- Carries a motor's rotor at one end and the inner ring of a magnetic coupling at the other, in a dry, sealed thruster housing.
- Datum: rear face of the rear bearing; distances run forward.
- Bearings: two 6001 (12 × 28 × 8) with a 5 mm spacer between them, so the front one ends at 21. They are fitted from the front and must be held there.
- Coupling ring: bore 10, from 58 to 96. A 3 mm cross pin at 62 fixes it; it comes off for a bearing change.
- Rotor: steel ring, bore 40, 22 long, starting 7 mm behind the datum; it is bonded on.
- Torque 1.25 N m, 1.5 at peak, at 1,800 rpm. The coupling slips at 3.5 N m.
- 200 a year.

Everything that comes off does so forward, so the diameters step down that way: 16 at the bearing shoulder, 12.005 under the bearings, 11.8, then 9.98 for the coupling ring. Only the bearing seat is a tight fit, and the 11.8 neck lets the bearings slide to it freely. A groove in front of them takes a circlip.

Behind the shoulder the shaft opens into a hub. A 43 mm flange locates the rotor, and a 39.95 mm seat leaves room for adhesive. I bore the hub to 34, which leaves a 3 mm wall and a 6 mm web.

Slip torque sets the worst stress: 16 × 3,500 / (π × 10³) = 18 MPa in the plain 10 mm end. Even four times that at the pin hole is 71 MPa, well within 316. The coupling, bearing and rotor seats are turned in one chucking, so they run true to each other.

CAD program (CadQuery, mm):

```python
"""Motor shaft, along z. Forward is -z, and the brief's datum, the rear face of the rear bearing, lies at z = 87."""

import cadquery as cq

SHAFT_D = 12
BEARING_W = 8
SPACER_L = 5
BEARING_Z = 66
SEAT_Z = BEARING_Z + 2 * BEARING_W + SPACER_L
STACK = 18
ROTOR_BORE = 40
STATOR_Z = 96
ROTOR_Z, ROTOR_L = STATOR_Z - 2, STACK + 4
ROTOR_END = ROTOR_Z + ROTOR_L
MAGNET_Z = -9
MAGNET_L = 30
INNER_MAGNET = (10, 34)
MAGNET_HUB_L, MAGNET_PIN_D = 8, 3  # the inner ring is pinned, and comes off for a change of bearings
MAGNET_END = MAGNET_Z + MAGNET_L + MAGNET_HUB_L
BOND = 0.05
SHAFT_SEAT = SHAFT_D + 0.005

magnet_r = (INNER_MAGNET[0] - 0.02) / 2
shaft_r = (SHAFT_D - 0.2) / 2
seat_r = SHAFT_SEAT / 2
rotor_r = (ROTOR_BORE - BOND) / 2

# half section as (radius, z), with its chamfers
profile = [
    (0, MAGNET_Z),
    (magnet_r - 0.5, MAGNET_Z),
    (magnet_r, MAGNET_Z + 0.5),
    (magnet_r, MAGNET_END),
    (shaft_r - 0.3, MAGNET_END),
    (shaft_r, MAGNET_END + 0.3),
    (shaft_r, BEARING_Z - 4.5),
    (seat_r, BEARING_Z - 3.5),
    (seat_r, SEAT_Z),
    (8, SEAT_Z),
    (8, ROTOR_Z - 2),
    (21.5 - 0.3, ROTOR_Z - 2),
    (21.5, ROTOR_Z - 2 + 0.3),
    (21.5, ROTOR_Z),
    (rotor_r, ROTOR_Z),
    (rotor_r, ROTOR_END - 0.5),
    (rotor_r - 0.5, ROTOR_END),
    (17 + 0.5, ROTOR_END),
    (17, ROTOR_END - 0.5),
    (17, ROTOR_Z + 4),
    (0, ROTOR_Z + 4),
]
shaft = cq.Workplane("XZ").polyline(profile).close().revolve(360, (0, 0), (0, 1))

# groove for DIN 471 12
groove = (
    cq.Workplane("XY", origin=(0, 0, BEARING_Z - 1.1))
    .circle(SHAFT_D / 2 + 2)
    .circle(11.5 / 2)
    .extrude(1.1)
)

magnet_pin = (
    cq.Workplane("YZ", origin=(0, 0, MAGNET_END - MAGNET_HUB_L / 2))
    .circle(MAGNET_PIN_D / 2)
    .extrude(INNER_MAGNET[0] / 2, both=True)
)

result = shaft.cut(groove).cut(magnet_pin)
```
